A thin upright rail in our feeder stops brackets that are too tall. It needs stiffening against sideways bending, and brackets that hop must not get over it. One part should do both.

Radii and angles are from the bowl's axis, anticlockwise from +x; heights are from the bench. Feed is clockwise.

- Rail: 304, 1.9 thick and 16.5 high, inner face at radius 240.1 from −53° to −98°, top at 357.5. A support lies across its top at −56° and reaches inward to radius 238.
- Brackets arrive at −42° with their tops up to 353 high. They then lie on a plate that falls outward at 21° and ends at −76°. Its inner edge is near radius 212, 335 high. The tallest stand 17 above it.
- Bowl wall: outer radius 199. The rail is adjustable upward by 18 mm beside it.

Shaking is at 95 Hz. 120 a year.

A flat plate along the inside of the rail's top does both jobs: it braces the rail and roofs the brackets. Its top is flush with the rail's, so the support passes over it. Its underside is then at 355.6 mm, more than 2 mm above the arriving brackets. Over the plate's inner edge, measured square to the surface, about 19 mm remain for a bracket of 17.

The outer edge follows the rail from −53° to −79.5°, just past the end of the plate below. The inner edge runs from radius 212.5 to 222, so it stays at least 13 mm from the bowl wall when the rail is raised.

Even where it is narrowest, 18 mm, its sideways second moment is 1.9 × 18³ / 12 = 920 mm⁴. The rail alone has 16.5 × 1.9³ / 12 = 9.4.

It is laser cut from 1.9 mm 304, tumbled, and TIG welded to the rail. It needs no bending.

The part in build123d (millimetres):

```python
"""Rail flange. The bowl's axis is x = y = 0; z = 0 is the plate's underside, 355.6 above the bench."""

import math
from build123d import *

SHEET = 1.9
RAIL_R = 242
RAIL_ANGLES = (-53, -98)
FLANGE_EDGE = ((212.5, -50.5), (216, -65), (222, -79.5))


def polar(r, angle, centre=(0, 0)):
    return (centre[0] + r * math.cos(math.radians(angle)), centre[1] + r * math.sin(math.radians(angle)))


with BuildPart() as flange:
    with BuildSketch():
        with BuildLine():
            inner = ThreePointArc(*[polar(*p) for p in FLANGE_EDGE])
            outer = CenterArc((0, 0), RAIL_R - SHEET, RAIL_ANGLES[0], FLANGE_EDGE[2][1] - RAIL_ANGLES[0])
            Line(inner @ 0, outer @ 0)
            Line(inner @ 1, outer @ 1)
        make_face()
    extrude(amount=SHEET, dir=(0, 0, 1))

result = flange.part
```
